This plate cools the units of an RF generator and ties its case together. We need 400 a year; the whole generator may weigh 45 kg. Positions (x, y) start on the centre line, 40.5 mm behind the front panel.

- Water stays in a 12 mm copper tube, glued in: straights at x ±29.5, ±88.5, ±147.5, hairpins between, axis 6.5 above the underside.
- On top: two 96 x 140 amplifier spreaders, 730 W each, at (-118, 152), (0, 152); M4 at x ±40, y -48, -12, 36 from their middles.
- Below: two converters at (-118, 134), (0, 134); M4 at x ±46, y -70, 66. Busbars 30 wide rise at y 231.
- Top: combiner (-58, 292), driver (-43, 34), filter (158, 117), switchgear (155, 278). Below: rectifier (150, 215), coupler (88.5, 13.5).
- The combiner's resistor at (-74, 256) gives off 675 W if one amplifier stops.
- Also on top: shield deck, M3 at x -179 and 65, y 13 to 333 every 80, and at x -118, -59, 0, y -5 and 350.5; earth screws M5 (112, 75), (77, 235); thermostat (-59, 122). The breaker, 57.5 x 42 at (172, -19.5), reaches 0.9 below the top face.
- Also below: output launcher (44, 262), whose 10 mm insulator passes through the plate; switch bracket (-118, -10); guard switch (14, -24). Mains wires pass at (178, 348), signal wires at (-17, -29).
- Walls 442 apart: M3 every 57.5, y 0 to 345.
- Hoist posts (±194, 176): M6, up to 202 N each.
- Hose flanges, front edge: M5, 23 beside the outer straights; 30 N·m.

Two 730 W sources need a short path to the water, in a plate that also carries the case. I mill it from 6061-T6: at 442 x 395.5 x 20 mm it weighs about 9.4 kg before cutting, where copper would weigh 31 kg.

- The tube lies in a 12.1 mm groove with a round floor, cut from below. It ends 0.5 mm under the surface, so the converters still bear flat. The glue must conduct heat, as it fills the 0.05 mm round the tube. 7.45 mm of metal remains above the groove, 4.95 mm where the breaker's bed crosses it, and 4.2 mm where lead pockets lie over the hairpins.
- Two straights run under each amplifier.
- Only one runs near the combiner's resistor, 14.5 mm beside its middle. If an amplifier stops, 675 W must cross 14.5 - 6.05 = 8.45 mm of aluminium to the groove. Over the flange's length of 48.3 mm that takes about 675 x 0.00845 / (167 x 0.02 x 0.0483) = 35 K, and the glue and the water add to it. Whether the flange stays within the resistor's rating is open: measure it at full power with one amplifier stopped. If it gets too hot, the resistor must move over the straight, turned so that its screws straddle the groove, and the combiner must be laid out anew.
- The hairpins lie in pockets 16 mm wide, with 2 mm free on each side, so that bending errors don't keep the straights out of their grooves.
- The amplifiers' M4 threads reach down beside the groove. They stand 10.5 mm from the tube's axis, which leaves 10.5 - 2 - 6.05 = 2.45 mm of metal.
- Two 38 x 14 mm windows give the 30 mm wide busbar pairs 4 mm at each end.
- The wall screws enter at mid-thickness, 10 mm from either face.

The model, in CadQuery:

```python
"""Cold plate. x and y are the brief's; z starts on the case's floor, 48 below the plate's underside."""

import cadquery as cq

UP = (0, 0, 1)
DOWN = (0, 0, -1)
FRONT = (0, -1, 0)
PITCH = {3: 0.5, 4: 0.7, 5: 0.8, 6: 1}


def grid(xs, ys, z=0):
    return [(x, y, z) for x in xs for y in ys]


def moved(points, *origins, lift=0):
    return [(x + a, y + b, z + c + lift) for a, b, c in origins for x, y, z in points]


def placed(place, points):
    return [tuple(round(v, 3) for v in (place * cq.Location(p)).toTuple()[0]) for p in points]


def turned(angle, axis=UP):
    return cq.Location((0, 0, 0), axis, angle)


WIDTH = 445
STEP = 42
T = 1.5
INNER = WIDTH / 2 - T
HOIST_Y = 176
POST_X = 194
PLATE_Z, PLATE_T, PLATE_END = 58, 20, 355  # height of its middle, thickness, y of its rear edge
TOP, BOTTOM = PLATE_Z + PLATE_T / 2, PLATE_Z - PLATE_T / 2
PLATE_ROW = [57.5 * k for k in range(7)]
WATER_X = 147.5
BOSS_SCREW = 23
TUBE_SEAT = (12.1, 10)
GROOVE = 12.1
PASSES = 6
TURN_Y = (12, 305)
TUBE_END = T - STEP - TUBE_SEAT[1]
TUBE_R, TUBE_Z = WATER_X / (PASSES - 1), BOTTOM + 6.5
HAIRPINS = [(TUBE_R * (2 * k + 1) - WATER_X, TURN_Y[1 - k % 2], (-1) ** k) for k in range(PASSES - 1)]  # middle, way of the bulge
BEND_ROOM, BEND_DEPTH, BEND_LEG = 16, 12.8, 20  # the bends lie free, so that the straights find their grooves
AMP_X = (-4 * TUBE_R, 0)
AMP_Y = 152
AMP_HOLES = grid((-40, 40), (-48, -12, 36))
FET_Y = -30
BAR_Y = 230
DRIVER_AT = (-43, 34, TOP)
DRIVER_HOLES = grid((-85, 0, 85), (-22, 22))
COMBINER_AT = (-58, 292, TOP)
COMBINER_HOLES = grid((-102, 10, 102), (-45, 45))
COIL_R = 10
COIL_PITCH = 6
COMBINER_TURNS, FILTER_TURNS = 3.5, 2.5  # 180 nH and 125 nH
COILS = [(-37, -5, 0, COMBINER_TURNS), (25, -5, 0, COMBINER_TURNS), (14, 24, 90, FILTER_TURNS), (62, 29, 0, FILTER_TURNS)]
COIL_LEGS = [leg for x, y, a, n in COILS
             for leg in placed(cq.Location((x, y, 0)) * turned(a), [(COIL_R, 0, 0), (-COIL_R, -n * COIL_PITCH, 0)])]
LOAD_AT = (-58, 12, 0)
LOAD_HOLES = grid([0], (-9.2, 9.2))
BALANCE_AT = (-16, -36, 0)
BALANCE_HOLES = grid([0], (-18.4, 18.4))
POCKET = (16, 3)  # keeps the metal away from leads that pass through a board
OUT_PAD = (102, -30, 0)
LAUNCH_D = 10
LAUNCH_HOLES = grid([0], (-11, 11))
LAUNCH_AT = moved([OUT_PAD], COMBINER_AT, lift=-PLATE_T)[0]
COUPLER = (108, 58, 39)
COUPLER_X = 3 * TUBE_R
COUPLER_HOLES = grid((-48, 48), (-23, 23))
COUPLER_AT = cq.Location(cq.Plane((COUPLER_X, T - STEP + COUPLER[0] / 2, BOTTOM), FRONT, DOWN))
HOOD_PIN = (48, -STEP, BOTTOM - 5)
BREAKER = (57.5, 42, 50.8)
BREAKER_AT = (172, T - STEP, 92.5)
BREAKER_BED = (62, 56, 5, 2.5)
RAIL_AT = (155, 278, TOP)
RAIL_HOLES = grid((-37, 37), [0])
FILTER_AT = (158, 117, TOP)
FILTER_HOLES = grid((-22, 22), (-66, 66))
BRIDGE_AT = (150, 215, BOTTOM)
BRIDGE_HOLES = grid((-33, 33), [0])
CONVERTER, CONVERTER_HOLES = (105, 176, 38), grid((-46, 46), (-70, 66))
OUTPUT_T = 8
CONVERTERS = grid(AMP_X, [BAR_Y - OUTPUT_T - CONVERTER[1] / 2], BOTTOM)
WINDOWS = [*[(x, BAR_Y + 1, 38, 14) for x in AMP_X], (178, 348, 50, 40), (-17, -29, 24, 14)]  # busbars, mains, signals
EARTHS = [(112, 75, TOP), (77, 235, TOP)]
CUTOUT_AT, CUTOUT_HOLES = (sum(AMP_X) / 2, AMP_Y + FET_Y, TOP), grid([0], (-12, 12))  # between the transistors; drops the contactor if the water fails
DECK_X = (-172, 58)
DECK_Y = (2, 343.5)
DECK_HOLES = grid((DECK_X[0] - 7, DECK_X[1] + 7), range(13, 334, 80), TOP) + grid((AMP_X[0], CUTOUT_AT[0], AMP_X[1]), (DECK_Y[0] - 7, DECK_Y[1] + 7), TOP)
BRACKET_AT, BRACKET_HOLES = (-118, -25, BOTTOM), grid((-10, 10), [24])
SWITCH = cq.Location((HOOD_PIN[0] - 34, -24, BOTTOM)) * turned(180, (1, 0, 0))  # guard of the RF cable
SWITCH_TAPS = placed(SWITCH, [(-11.1, 5.15, 0), (11.1, -5.15, 0)])
WALL_TAP = (3, 10, 4)  # thread, depth, and the countersink that clears the screw's cone
BOSSES = grid((-WATER_X, WATER_X), [T - STEP], TUBE_Z)
BOSS_HOLES = moved(grid((-BOSS_SCREW, BOSS_SCREW), [0]), *BOSSES)
POSTS = grid((-POST_X, POST_X), [HOIST_Y], TOP)
BOARD_TAPS = moved(DRIVER_HOLES, DRIVER_AT) + moved(COMBINER_HOLES + moved(LOAD_HOLES, LOAD_AT), COMBINER_AT)
UNDER_TAPS = moved(CONVERTER_HOLES, *CONVERTERS) + moved(BRIDGE_HOLES, BRIDGE_AT)
UPPER_TAPS = moved(FILTER_HOLES, FILTER_AT) + moved(moved(BALANCE_HOLES, BALANCE_AT), COMBINER_AT)
PLATE_TAPS = [(BOARD_TAPS + DECK_HOLES + moved(CUTOUT_HOLES, CUTOUT_AT), UP, 3, 8),
              (moved(AMP_HOLES, *grid(AMP_X, [AMP_Y], TOP)) + moved(RAIL_HOLES, RAIL_AT) + UPPER_TAPS, UP, 4, 11),
              (EARTHS, UP, 5, 10), (POSTS, UP, 6, 12), (UNDER_TAPS + placed(COUPLER_AT, COUPLER_HOLES), DOWN, 4, 9),
              (moved(LAUNCH_HOLES, LAUNCH_AT) + moved(BRACKET_HOLES, BRACKET_AT) + SWITCH_TAPS, DOWN, 3, 7),
              *[(grid([s * INNER], PLATE_ROW, PLATE_Z), (s, 0, 0), *WALL_TAP) for s in (-1, 1)],
              (BOSS_HOLES, FRONT, 5, 11)]  # mouths, way out, thread, depth
PLATE_POCKETS = moved(COIL_LEGS + [OUT_PAD], COMBINER_AT)


def at(point, way=UP):
    return cq.Location(cq.Plane(point, normal=way))


def rounded(origin, w, h, r, height):
    """A block on the origin's level with rounded upright edges."""
    return cq.Workplane(origin=origin).rect(w, h).extrude(height).edges("|Z").fillet(r)


def tapped(points, way, d, depth, mouth=0):
    """The room of tapped holes, each with its core hole below the thread."""
    core = d - PITCH[d]
    end = depth + 3 * PITCH[d]
    profile = [(0, 0)]
    if mouth:
        profile.append((mouth / 2, 0))
        profile.append((d / 2, -(mouth - d) / 2))
    else:
        profile.append((d / 2, 0))
    profile += [(d / 2, -depth), (core / 2, -depth), (core / 2, -end), (0, -end)]
    hole = cq.Workplane("XZ").polyline(profile).close().revolve(360, (0, 0, 0), (0, 1, 0)).val()
    return cq.Compound.makeCompound([hole.moved(at(p, way)) for p in points])


def bend(x, y, s):
    """The free room round a hairpin bend and its legs."""
    inner, outer = TUBE_R - BEND_ROOM / 2, TUBE_R + BEND_ROOM / 2
    tip = -BEND_LEG - BEND_ROOM / 2
    return (
        cq.Workplane(cq.Plane((x, y, BOTTOM), (s, 0, 0), UP))
        .moveTo(-outer, -BEND_LEG)
        .lineTo(-outer, 0)
        .threePointArc((0, outer), (outer, 0))
        .lineTo(outer, -BEND_LEG)
        .threePointArc((TUBE_R, tip), (inner, -BEND_LEG))
        .lineTo(inner, 0)
        .threePointArc((0, inner), (-inner, 0))
        .lineTo(-inner, -BEND_LEG)
        .threePointArc((-TUBE_R, tip), (-outer, -BEND_LEG))
        .close()
        .extrude(BEND_DEPTH)
    )


plate = cq.Workplane(origin=(0, T - STEP, PLATE_Z)).box(
    2 * INNER, PLATE_END - (T - STEP), PLATE_T, centered=(True, False, True)
)

# straight grooves of the tube, then its bends
for k in range(PASSES):
    x, (front, rear) = 2 * TUBE_R * k - WATER_X, TURN_Y
    if k in (0, PASSES - 1):
        front = TUBE_END
    plate = plate.cut(
        cq.Workplane("XZ", origin=(x, rear, TUBE_Z - 5))
        .slot2D(10 + GROOVE, GROOVE, 90)
        .extrude(rear - front)
    )
for hairpin in HAIRPINS:
    plate = plate.cut(bend(*hairpin))

# breaker bed, hole for the RF output's pin and insulator, and windows
plate = plate.cut(
    rounded((BREAKER_AT[0], BREAKER_AT[1] + BREAKER[1] / 2, TOP), *BREAKER_BED[:3], -BREAKER_BED[3])
)
plate = plate.cut(cq.Workplane(origin=LAUNCH_AT).circle((LAUNCH_D + 0.2) / 2).extrude(PLATE_T))
for x, y, w, h in WINDOWS:
    plate = plate.cut(rounded((x, y, BOTTOM), w, h, 5, PLATE_T))

# pockets and threads
plate = plate.cut(
    cq.Workplane(origin=(0, 0, TOP))
    .pushPoints([p[:2] for p in PLATE_POCKETS])
    .circle(POCKET[0] / 2)
    .extrude(-POCKET[1])
)
for taps in PLATE_TAPS:
    plate = plate.cut(tapped(*taps))

result = plate
```
